We need the door for a control cabinet in a dusty pallet shop. The cabinet front is 500 mm wide and 820 mm high. Heights count from its lower edge, sideways positions from its middle.

The door carries a touch screen (cut-out 192 x 138 mm, M4 screws on 208 x 120 mm) at 690 mm, two push buttons at 530 mm and 60 mm to either side, and a main switch at 430 mm. A lock sits at 410 mm, 205 mm toward the opening side. Switch, buttons and lock need 22.4 mm holes.

A sponge seal, 16 mm wide and set 6 mm in from the edge, has to be squeezed from 30 to 20 mm. The lock's cam grips behind the cabinet's 2 mm front, 24 mm behind the door's outer face. Weld-on hinges go on the left long side, seen from in front. It must not flap or drum. 60 a year.

A flat sheet of this size would bend between hinge and lock under the seal's push. I make the door a shallow tray, 500 x 820 mm, with all four edges folded back, from 2 mm DC01 sheet. The folds stiffen it and give the hinges a side to be welded to.

The lock sets the depth. Its 24 mm less the cabinet's 2 mm front puts the outer face 22 mm forward. With 20 mm folds the edges stay 2 mm off the cabinet, so the seal takes the pressure and not the metal. Behind the 2 mm skin that leaves the seal its 20 mm.

Each fold stops 4 mm short of the corner, so neighbouring folds don't collide in the press. These gaps lie outside the seal and let no dust in.

All openings are cut by laser in the flat blank, in one setup. The lock hole's edge stays about 12 mm inside the seal, which leaves room for its nut.

The model, in CadQuery:

```python
"""Cabinet door. Lies on its outer face; its y points down the cabinet, from the middle."""

import cadquery as cq

CLEAR = {4: 4.5, 5: 5.5, 6: 6.6, 8: 9, 10: 11, 12: 13.5, 16: 17.5}  # ISO 273 medium
CABINET = (500, 250, 820)
SHEET_T = 2
DOOR_D = 20
SCREEN_Z = 690
SCREEN_CUT = (192, 138)
SCREEN_BOLTS = (208, 120)
BUTTON_Z = 530
BUTTON_X = 60
BUTTON_HOLE = 22.4
LOCK_X = -205
MAIN_SWITCH_Z = 430


def folded(span, width):
    """A strip along x with both ends bent up at right angles; the inside radius is one thickness."""
    outside = (
        cq.Workplane("XY")
        .box(span, width, DOOR_D, centered=(True, True, False))
        .edges("<Z and |Y")
        .fillet(2 * SHEET_T)
    )
    inside = (
        cq.Workplane("XY", origin=(0, 0, SHEET_T))
        .box(span - 2 * SHEET_T, width, DOOR_D - SHEET_T, centered=(True, True, False))
        .edges("<Z and |Y")
        .fillet(SHEET_T)
    )
    return outside.cut(inside)


w, _, h = CABINET
screen = cq.Workplane("XY", origin=(0, h / 2 - SCREEN_Z, 0))
screen_cut = screen.rect(*SCREEN_CUT).extrude(SHEET_T).edges("|Z").fillet(2)
screen_bolts = screen.rarray(*SCREEN_BOLTS, 2, 2).circle(CLEAR[4] / 2).extrude(SHEET_T)
buttons = (
    cq.Workplane("XY")
    .pushPoints([
        (-LOCK_X, 0),
        (0, h / 2 - MAIN_SWITCH_Z),
        (-BUTTON_X, h / 2 - BUTTON_Z),
        (BUTTON_X, h / 2 - BUTTON_Z),
    ])
    .circle(BUTTON_HOLE / 2)
    .extrude(SHEET_T)
)

result = (
    folded(w, h - 4 * SHEET_T)
    .union(folded(h, w - 4 * SHEET_T).rotate((0, 0, 0), (0, 0, 1), 90))
    .cut(screen_cut)
    .cut(screen_bolts)
    .cut(buttons)
)
```
